The rover's start button needs a holder on the deck beside the electronics tray. The button is 16 mm in diameter and 28 mm long behind its bezel; it faces forward, and its lead leaves at the back. The tray's rim overhangs its side wall by 8 mm. Measured from the deck, the rim's underside is 20 mm up and its top 26 mm, and a pilot hole for one 2.9 mm tapping screw lies in the top, 6 mm in from the edge. The deck can't be drilled here. A thumb pushes with 30 N, in rain and sun. Twenty a year.

With one screw on offer and no hole in the deck, the pod has to steady itself. It is a tube lying on the deck on a small flat, partly under the tray's rim, with a tab that hooks up and over the rim to the screw.

The outside is 19 mm, which passes under the rim with 1 mm to spare. The 16.3 mm bore leaves room for adhesive around the button and a wall of 1.35 mm. At 36 mm long the tube covers the whole button and shields its lead.

The tab is 12 mm wide and 3.5 mm thick. A 30 N push acts 16.5 mm below the rim's top, and 0.5 N m on that section is 6 MPa, low for PA12. A mould could open along the tube and free the hook too, but the screw hole lies across that direction and would need a side pin. Printed in nylon powder, 20 a year need no tool and no supports.

CAD program (build123d, mm):

```python
"""Start pod."""

from build123d import *

CLEAR = {2: 2.4, 3: 3.4, 4: 4.5, 5: 5.5, 6: 6.6}  # clearance holes by screw size
TRAY_AT = (65, 18)
TRAY_W = 166
TRAY_H = 26
POD_D = 19
POD_L = 36
POD_Y = -67
POD_TAB_W = 12
POD_TAB_T = 3.5
BUTTON_D = 16
POD_SCREW_Y = TRAY_AT[1] - TRAY_W / 2 + 6
LOW = (Align.CENTER, Align.CENTER, Align.MIN)


def outline(points, plane=Plane.XY):
    """A sketch through points; a third number rounds that corner."""
    with BuildSketch() as shape:
        with BuildLine():
            Polyline(*[p[:2] for p in points], close=True)
        make_face()
        for x, y, radius in (p for p in points if len(p) == 3):
            fillet(shape.vertices().sort_by_distance((x, y, 0))[0], radius)
    return plane * shape.sketch


bore = BUTTON_D + 0.3

screw, rim = POD_SCREW_Y - POD_Y, TRAY_AT[1] - TRAY_W / 2 - POD_Y - 0.5
with BuildPart() as piece:
    with Locations(Plane.YZ), Locations((0, POD_D / 2)):
        Cylinder(POD_D / 2, POD_L)
    chamfer(piece.edges().filter_by(GeomType.CIRCLE), 0.4)
    Box(POD_L - 4, 8, 2, align=LOW)
    top, back = TRAY_H + POD_TAB_T, rim - POD_TAB_T
    tab = [(back, POD_D / 2), (rim, POD_D / 2), (rim, TRAY_H), (screw + 4.5, TRAY_H), (screw + 4.5, top), (back, top, 3)]
    extrude(outline(tab, Plane.YZ), amount=POD_TAB_W / 2, both=True)
    with Locations(Plane.YZ), Locations((0, POD_D / 2)):
        Hole(bore / 2)
    with Locations((0, screw, top)):
        Hole(CLEAR[3] / 2, POD_TAB_T)

result = piece.part
```
